Left main member of a spray drone's frame; 2,000 a year. Datum: its middle; x outboard, y aft, z up (mm).
- Room: 35 wide, 55 high, 700 long.
- Crossbeams (inner face) and arm brackets (outer face) at y ±285: shared M6 screws at y ±13, z ±18 from there. Bracket dowels, 6 mm: (y 330, z 18), (-330, -18).
- Arm cables enter outboard at y ±285 through 24 mm ports. Two 6 mm and two thinner cables run lengthwise.
- Legs below: vertical M6 at x -5, y ±190 and ±262.
- M4 on top: y -122, -78, 18, 62. Below: y ±322, 166.
- M4 outboard: y 38, z -5 and -18; y -108, z 5 and 18.
- Battery rail inboard: M4 at (139.4, 3.1), (176.9, -3.1); 6 mm pegs, 3 long, at (161, 16.8), (155.4, -16.8).
- Load: 450 N up and 200 N m of vertical bending from each arm; tank carried at y -100 and 40.
- Wet, chemical spray.

The beam needs one constant section with a cable duct and many screw holes, so I extrude it in 6063-T6, saw it to 690 mm, drill and tap it, and anodise it against the spray.

The section is 30 x 50 mm. Its middle cell, 22 x 25, is the duct, and it leaves room for the cables beside the leg bolts. Two 1.6 mm webs part it from small cells above and below, so most of the metal lies at top and bottom, where bending needs it. Those walls are 6 mm, which gives the M4 screws enough thread; the duct's side walls are 4 mm.

The greatest moment is at the rear tank support: 200 + 450 x 0.245 = 310 N m. With the tapped holes nearby the section modulus is about 8,800 mm3, so it bears 35 MPa. The dowel holes are reamed 9 mm deep.

The model, in CadQuery:

```python
"""Left side beam."""

from math import cos, radians, tan
import cadquery as cq


def across(x0, x1, y0, y1):
    return [(x, y) for x in (x0, x1) for y in (y0, y1)]


FRAME_MIDDLE = (0, -5, 546)
FRAME_RISE = 9.5  # the frame climbs toward the tail
HINGE_Y = 285
PITCH = {3: 0.5, 4: 0.7, 5: 0.8, 6: 1, 8: 1.25}  # ISO metric coarse
CLEAR = {3: 3.4, 4: 4.5, 5: 5.5, 6: 6.6, 8: 8.4}
FRAME = cq.Location(FRAME_MIDDLE, (1, 0, 0), FRAME_RISE)
TUB_WELLS = [(165, 322), (70, 291)]  # screws into the beams
BEAM_IN, BEAM_OUT, BEAM_H, BEAM_WALL, BEAM_END = 150, 180, 50, 4, 345
BEAM_X, BEAM_W, BEAM_TOP = (BEAM_IN + BEAM_OUT) / 2, BEAM_OUT - BEAM_IN, BEAM_H / 2
BEAM_WEB, CABLE_CELL, CABLE_PORT = 1.6, 25, 24
BEAM_FLANGE = 6
BEAM_TAP = (4, 9.5, 7.6)
PORTS = across(-13, 13, -18, 18)  # screw ports of the crossbeams
CELL_Y = (-100, 40)
CELL_SCREWS = 22
CLIP_Y = {"upper": 38, "lower": -108}
CLIP_SCREWS = (-18, -5)
RAIL_Y = 151
RAIL_SCREWS = 19
RAIL_PEGS = 17
PEG_D = 6
COUPLING_Y = 166
LEG_TOP_Y = 226
SOCKET_BOLT_X = 160
SOCKET_BOLTS = 36
BRACKET_DOWEL = (-45, -18)
DOWEL_D = 6


def drill(body, points, along, d, depth, tap=0):
    """Drilled holes with their points and threads."""
    r = (round(d - PITCH[d], 1) if tap else d) / 2
    thread = [(d / 2, tap), (r, tap)] if tap else []
    profile = [(0, 0), (d / 2, 0), *thread, (r, depth), (0, depth + r * tan(radians(31)))]
    tool = cq.Workplane("XZ").polyline(profile).close().revolve(360, (0, 0), (0, 1)).val()
    for point in points:
        place = cq.Plane(origin=point, normal=along).location
        body = body.cut(cq.Workplane(obj=tool.moved(place)))
    return body


def spot(place, x=0, y=0, z=0):
    return (place * cq.Location((x, y, z))).toTuple()[0]


def cell(width, z0, z1):
    return (
        cq.Workplane("XZ")
        .center(0, (z0 + z1) / 2)
        .rect(width, z1 - z0)
        .extrude(BEAM_END, both=True)
        .edges("|Y")
        .fillet(1)
    )


outer, inner = BEAM_W / 2, -BEAM_W / 2
inward, outward, up, down = (-1, 0, 0), (1, 0, 0), (0, 0, 1), (0, 0, -1)

# the section: a cable cell between two flange cells
chord, z, web = BEAM_W - 2 * BEAM_FLANGE, BEAM_TOP - BEAM_FLANGE, CABLE_CELL / 2 + BEAM_WEB
beam = (
    cq.Workplane("XY")
    .box(BEAM_W, 2 * BEAM_END, BEAM_H)
    .edges("|Y")
    .fillet(2)
    .cut(cell(chord, -z, -web))
    .cut(cell(BEAM_W - 2 * BEAM_WALL, -CABLE_CELL / 2, CABLE_CELL / 2))
    .cut(cell(chord, web, z))
)

# hinges and leg sockets at both ends
for end in (-1, 1):
    ports = [(outer, end * HINGE_Y + y, z) for y, z in PORTS]
    beam = drill(beam, ports, inward, CLEAR[6], BEAM_W + 1)
    dowel = (outer, end * (HINGE_Y - BRACKET_DOWEL[0]), -end * BRACKET_DOWEL[1])
    beam = drill(beam, [dowel], inward, DOWEL_D + 0.03, 9)
    beam = drill(beam, [(outer, end * HINGE_Y, 0)], inward, CABLE_PORT, BEAM_WALL + 1.5)
    bolts = [(SOCKET_BOLT_X - BEAM_X, end * LEG_TOP_Y + y, BEAM_TOP) for y in (-SOCKET_BOLTS, SOCKET_BOLTS)]
    beam = drill(beam, bolts, down, CLEAR[6], BEAM_H + 1)

# tub and coupling screws from below, cell screws from above
tub = [(0, y, -BEAM_TOP) for y in (-TUB_WELLS[0][1], TUB_WELLS[0][1], COUPLING_Y)]
beam = drill(beam, tub, up, *BEAM_TAP)
cell_screws = [(0, y + dy, BEAM_TOP) for y in CELL_Y for dy in (-CELL_SCREWS, CELL_SCREWS)]
beam = drill(beam, cell_screws, down, *BEAM_TAP)

# clips
clips = [(outer, CLIP_Y[which], sign * z) for which, sign in (("upper", 1), ("lower", -1)) for z in CLIP_SCREWS]
beam = drill(beam, clips, inward, *BEAM_TAP)

# where a battery rail's pegs and screws enter the side beam
level = spot(FRAME, 0, (RAIL_Y - FRAME_MIDDLE[1]) / cos(radians(FRAME_RISE)))[2]
pegs = [(inner, *spot(FRAME.inverse, 0, RAIL_Y, level + dz)[1:]) for dz in (-RAIL_PEGS, RAIL_PEGS)]
beam = drill(beam, pegs, outward, PEG_D, 3.6)
rail_screws = [(inner, *spot(FRAME.inverse, 0, RAIL_Y + dy, level)[1:]) for dy in (-RAIL_SCREWS, RAIL_SCREWS)]
beam = drill(beam, rail_screws, outward, *BEAM_TAP)

result = beam
```
